- Sets the distance between the two spring leaves of a switch's moving contact, which pinch fixed copper knives 2 mm thick.
- Wanted: about 10 N at each leaf's tip. A leaf gives about 25 N per millimetre that its tip is pushed outwards.
- Datum: the shaft axis. The leaves' hubs are round, 27 mm across and 0.8 mm thick.
- A plastic sleeve turns the contact by a 14.4 mm round with four flats, 12 mm across.
- Two 2 mm rivets, 10.5 mm above and below the axis, join leaves and spacer.
- The leaves share 32 A and get warm; the force must last for the life of the switch.
- 12,000 are needed each year.

Thickness is the real choice here. For 10 N at 25 N/mm each leaf must open by 0.4 mm, so the gap between them has to be 2 − 2 × 0.4 = 1.2 mm. That is the spacer's thickness.

A plastic disc would creep under the rivets and the force would fade. Copper holds its thickness, and it joins the two leaves electrically, so that current can pass from one to the other. It is silver plated.

The disc matches the leaves' 27 mm hubs and backs them fully. The opening follows the sleeve's four flats with 0.15 mm of play, so the riveted contact can slide along the sleeve and centre itself on its knives. The rivet holes are 2.1 mm. The part is flat, and one stroke of a press pierces and blanks it.

The model, in FreeCAD:

```python
"""Contact spacer."""

import FreeCAD as App
import Part
from FreeCAD import Vector

SIDES = (-1, 1)
LEAF_HUB = 27
SPACER_T = 1.2
BRIDGE_RIVETS = [(0, s * 10.5) for s in SIDES]
DOG_D = 14.4
DOG_FLATS = 12


def pegs(places, d, z0, z1):
    """Round bosses or holes."""
    return [Part.makeCylinder(d / 2, z1 - z0, Vector(x, y, z0)) for x, y in places]


def dog(play, z0, z1, d=DOG_D):
    """The four flats by which a sleeve drives its contacts."""
    flats = DOG_FLATS + play
    square = Part.makeBox(flats, flats, z1 - z0, Vector(-flats / 2, -flats / 2, z0))
    return Part.makeCylinder((d + play) / 2, z1 - z0, Vector(0, 0, z0)).common(square)


spacer = pegs([(0, 0)], LEAF_HUB, 0, SPACER_T)[0]
spacer = spacer.cut(dog(0.15, 0, SPACER_T))
for hole in pegs(BRIDGE_RIVETS, 2.1, 0, SPACER_T):
    spacer = spacer.cut(hole)

result = spacer
Part.show(result)
```
